In a spring-applied brake, a disc is squeezed with 545 N between a moving armature and a fixed part, which is wanted here at 3,000 a year. The disc rubs on a band from 25.5 to 30.5 mm radius, and half of the brake's 12 N·m comes through this face. Three M4 screws on a 35 mm radius, 120° apart, clamp the part against 7 mm tubular distance pieces. A 41 mm hub passes through its middle during assembly, stays there and turns with the motor's shaft. Motor leads run past outside a 42.5 mm radius, midway between the screws. The face must be flat, since the brake's air gap is only 0.15 mm.

A flat face on a simple outline: S235 plate, laser-cut and then ground on both sides, because cut plate alone isn't flat enough beside a 0.15 mm gap. It is blackened against rust, but without the oil that usually follows, since oil on the rubbing face would take away the brake's grip. Dry, the finish protects only a little.

The body is a ring from 21.5 to 33.5 mm radius. Its 43 mm bore lets the hub through, and its rim covers the rubbing band with 3 mm to spare. Three lugs, 13 mm wide, reach the screws and end at 41.5 mm; between them the ring stays well inside the passing leads.

The plate is 3.8 mm thick. Each lug carries 545 / 3 = 182 N at 7 mm from its screw. The 4.5 mm hole for the M4 screw leaves 8.5 x 3.8 mm of section, so bending gives 182 x 7 / 20.5 = 62 MPa, far below yield.

The model, in CadQuery:

```python
"""Counter plate."""

import math
import cadquery as cq

BRAKE_SCREW_R = 35
BRAKE_SCREW_ANGLES = (30, 150, 270)
BRAKE_SCREW_HOLE = 4.5
COUNTER_T = 3.8
PLATE_D = 83
COUNTER_BORE_D = 43
DISC_D = 61


lugs = (
    cq.Workplane("XY")
    .polarArray(PLATE_D / 2 - 10, BRAKE_SCREW_ANGLES[0], 360, 3)
    .slot2D(20, PLATE_D - 2 * BRAKE_SCREW_R)
    .extrude(COUNTER_T)
)

plate = (
    cq.Workplane("XY")
    .circle(DISC_D / 2 + 3)
    .extrude(COUNTER_T)
    .union(lugs)
    .edges("|Z")
    .filter(
        lambda e: abs(math.hypot(e.Center().x, e.Center().y) - DISC_D / 2 - 3) < 0.01
        and abs(e.Center().y) > 1
    )
    .fillet(2)
    .faces(">Z")
    .workplane(origin=(0, 0, COUNTER_T))
    .hole(COUNTER_BORE_D)
    .polarArray(BRAKE_SCREW_R, BRAKE_SCREW_ANGLES[0], 360, 3)
    .hole(BRAKE_SCREW_HOLE)
)

result = plate
```
